Needed: a crank that turns the quarter turns of a square shaft into the stroke of a cam plate. There is one for each of the switch's two decks, so 1,000 a year.

Along the shaft, from the deck's middle: the cam plate lies between 22.5 and 30.5 mm. A hardened pin, 8 mm in diameter and 18 mm long, drives it. The pin starts at 24 mm, stands on a 30 mm radius and lies on a diagonal of the shaft's square. The shaft is 12 mm square and passes right through. The crank also turns in the plastic case, in a 24.2 mm bore that begins at 46 mm; the part must end before 55 mm, where another journal starts.

Between plate and bore you may sweep a radius of 38 mm. At the motor's peak the shaft brings 143 N m, if a contact has welded and the plate won't move. The drive is greased and closed in.

At the peak the pin carries 143 / 0.030 = 4.8 kN across the arm, so this is a steel part. Arm, hub and journal lie in different planes and would waste much bar if milled. I cast it by the lost-wax method and machine only what fits: the square is broached, the pin's hole reamed, the journal ground.

The arm starts at 31 mm, 0.5 mm clear of the cam plate, and is 11 mm thick. The pin is pressed in over that whole thickness and stands out 7 mm, which keeps it within the 8 mm plate. The arm is 15 mm wide. Where the 6 mm fillets to the hub end, 12.6 mm from the pin, bending gives 4,800 × 12.6 / (11 × 15² / 6) = 147 MPa; the pin's overhang twists the arm, with 4,800 × 9.3 / (0.22 × 15 × 11²) = 112 MPa of shear.

The 12.1 mm square runs through all 23.8 mm of the part, which spreads the torque along the shaft. A 28 mm shoulder stops 0.2 mm before the case, and the 24 mm journal behind it is 9 mm long.

The model, in build123d:

```python
"""Crank. Drawn with its switch closed."""

from math import cos, radians, sin
from build123d import *

ROOT_R = 0.8  # inside corners of mouldings and castings
FIT = 0.2
PRESS = 0.03
DECK_D = 116
CASE_WALL = 3
SHAFT_SQ = 12
HUB_D = 24
SHOULDER_D = 28
HUB_SQ = SHAFT_SQ + 0.1
CRANK_R, CRANK_PIN, CRANK_T, CRANK_ANGLE, CRANK_HUB_Y = 30, 8, 11, -45, 46
CRANK_Y = 31
FLOOR_Y = DECK_D / 2 - CASE_WALL
CUT = Mode.SUBTRACT
PLANES = {"x": Plane.YZ, "y": Plane.XZ, "z": Plane.XY}  # sketch axes: (y, z), (x, z), (x, y)
AXES = {"x": Axis.X, "y": Axis.Y, "z": Axis.Z}
CENTRE = [(0, 0)]


def polar(radius, angle):
    return (radius * cos(radians(angle)), radius * sin(radians(angle)))


def discs(d, at=CENTRE, bore=0):
    with BuildSketch() as sketch:
        with Locations(*at):
            Circle(d / 2)
            if bore:
                Circle(bore / 2, mode=CUT)
    return sketch.sketch


def rects(w, h, at=CENTRE, r=0):
    with BuildSketch() as sketch:
        with Locations(*at):
            RectangleRounded(w, h, r) if r else Rectangle(w, h)
    return sketch.sketch


def slots(length, w, at=CENTRE, angle=0):
    with BuildSketch() as sketch:
        with Locations(*at):
            SlotOverall(length, w, rotation=angle)
    return sketch.sketch


def outline(points):
    """A polygon; a third number rounds that corner."""
    if sum(a[0] * b[1] - a[1] * b[0] for a, b in zip(points, points[1:] + points[:1])) < 0:
        points = points[::-1]
    with BuildSketch() as sketch:
        with BuildLine():
            Polyline(*[p[:2] for p in points], close=True)
        make_face()
        for u, v, r in (p for p in points if len(p) == 3):
            fillet(sketch.vertices().sort_by_distance((u, v, 0))[0], r)
    return sketch.sketch


def pad(axis, span, sketch, draft=0, mode=Mode.ADD):
    """Extrudes a sketch along an axis over span into the open part; with draft it narrows toward the span's end (widens, if negative)."""
    plane = PLANES[axis]
    start, end = (-s if axis == "y" else s for s in span)
    if draft:
        prisms = [Solid.extrude(face, (0, 0, abs(end - start))) for face in sketch.faces()]
        solids = [prism.draft(prism.faces().sort_by(Axis.Z)[1:-1], Plane.XY, draft) for prism in prisms]
        add([plane.offset(start).location * (s if end > start else s.mirror(Plane.XY)) for s in solids], mode=mode)
    else:
        extrude(plane.offset(min(start, end)).location * sketch, abs(end - start), dir=plane.z_dir, clean=mode != CUT, mode=mode)


def cut(axis, span, sketch, draft=0):
    pad(axis, span, sketch, draft, CUT)


def blend(axis, span, r=ROOT_R):
    """Rounds the roots of all walls of the open part that rise from the start of span toward its end."""
    height = lambda p: (tuple(p)["xyz".index(axis)] - span[0]) / (span[1] - span[0])
    floors = [face for face in faces() if all(abs(height(corner)) < 1e-4 for corner in face.vertices())]
    walls = {edge for face in faces() if height(face.center()) > 1e-3 for edge in face.edges()}
    fillet([edge for floor in floors for edge in floor.edges() if edge in walls], r)


def turned(axis, points, mode=Mode.ADD):
    """Revolves a profile of (radius, place on the axis) into the open part."""
    plane = {"x": Plane.YX, "y": Plane.XY, "z": Plane.XZ}[axis]
    revolve(plane.location * outline(points), AXES[axis], mode=mode)


face, shoulder, end, pin = CRANK_Y, CRANK_HUB_Y - FIT, FLOOR_Y - FIT, polar(CRANK_R, CRANK_ANGLE)
with BuildSketch() as arm:
    Circle(SHOULDER_D / 2 + 2)
    add(slots(CRANK_R + 15, 15, [polar(CRANK_R / 2, CRANK_ANGLE)], CRANK_ANGLE))
    fillet(arm.vertices().filter_by(lambda v: abs(Vector(v).length - SHOULDER_D / 2 - 2) < 0.01 and v.Y < -1), 6)
with BuildPart() as part:
    pad("y", (face, face + CRANK_T), arm.sketch)
    turned("y", [(0, face), (SHOULDER_D / 2, face), (SHOULDER_D / 2, shoulder), (HUB_D / 2, shoulder), (HUB_D / 2, end - 0.5), (HUB_D / 2 - 0.5, end), (0, end)])
    blend("y", (face + CRANK_T, end), 1)
    cut("y", (face, end), rects(HUB_SQ, HUB_SQ))
    cut("y", (face, end), discs(CRANK_PIN - PRESS, [pin]))

result = part.part
```
